A robot's wrist is rolled by a reducer at the far end of the forearm, while the motor sits at the elbow. Design the shaft that links them.

Distances are from the elbow axis, along the forearm. A gear wheel with a 38 mm bore sits from 249 to 304 mm, and the reducer's input sleeve, also bored 38 mm, from 748 to 804 mm. Both take 4 × 4 × 14 mm keys, centred at 272 and 778 mm. Just in front of the wheel, a lip seal for a 38 mm shaft keeps grease back. The forearm narrows to 54 mm inside.

Another shaft, 25 mm across, turns independently through the middle of this one. Torque is 14.4 N m and twice that at peak, at up to 1,730 rpm. Wind-up must not be felt at the joint.

It has to be a tube, since a 25 mm shaft turns inside it. A bore of 28.58 mm leaves 1.8 mm all round.

The outside is 38 mm from end to end. Wheel, seal and reducer sleeve all fit that size, so the shaft has no steps and can be ground centreless from end to end. It is 548 mm long, faced and chamfered at both ends.

That alone doesn't give the seal a good track. Tempered 42CrMo4 has about 30 HRC, where a lip wants at least 45, and feeding the shaft through the grinder leaves a fine spiral that can carry grease past the lip. Before grinding, the shaft is therefore induction-hardened to 50 to 55 HRC from 300 to 320 mm, about 1 mm deep, and that band is finished last by plunge grinding. It starts 21 mm in front of the wheel's keyseat, so the heat stays clear of the seat's corners.

The front end goes in through the seal. A thin fitting sleeve with a closed, rounded nose covers its 0.5 mm chamfer and the empty keyseat on the way, since their edges can cut the lip. The sleeve reaches 30 mm back from the end, and comes off at the front before the key goes in.

The wall is 4.7 mm. At the peak of 28.8 N m, shear is about 4 MPa away from the keyseats. Steady torque winds the tube by 0.65 mrad, which the 45:1 reducer behind it cuts to 0.015 mrad at the joint.

The keyseats are the weak places: 2.5 mm deep, they leave little more than 2 mm of wall. The key bears on the seat's side with about 65 MPa at peak, and 42CrMo4 gives margin as that load reverses.

The part in CadQuery (millimetres):

```python
"""J4 shaft."""

import cadquery as cq

LEAD_IN = 0.5
KEY_WIDTH, KEY_HEIGHT, KEY_LENGTH, KEY_DEPTH = 4, 4, 14, 2.5  # DIN 6885 A
J4_BASE = 748
START, END = 250, J4_BASE + 50
SHAFT_D, BORE = 38, 28.58
SHAFT_KEYS = [272, J4_BASE + 30]

# For the lip seal, the J4 shaft is induction-hardened to 50 to 55 HRC from 300 to 320, and plunge-ground there last
shaft = (
    cq.Workplane("XY", origin=(0, 0, START))
    .circle(SHAFT_D / 2)
    .circle(BORE / 2)
    .extrude(END - START)
    .edges("%CIRCLE")
    .chamfer(LEAD_IN)
)

# On the +x side of the shaft
keyseats = (
    cq.Workplane("YZ", origin=(SHAFT_D / 2 - KEY_DEPTH, 0, 0))
    .pushPoints([(0, level) for level in SHAFT_KEYS])
    .slot2D(KEY_LENGTH, KEY_WIDTH, 90)
    .extrude(KEY_HEIGHT)
)

result = shaft.cut(keyseats)
```
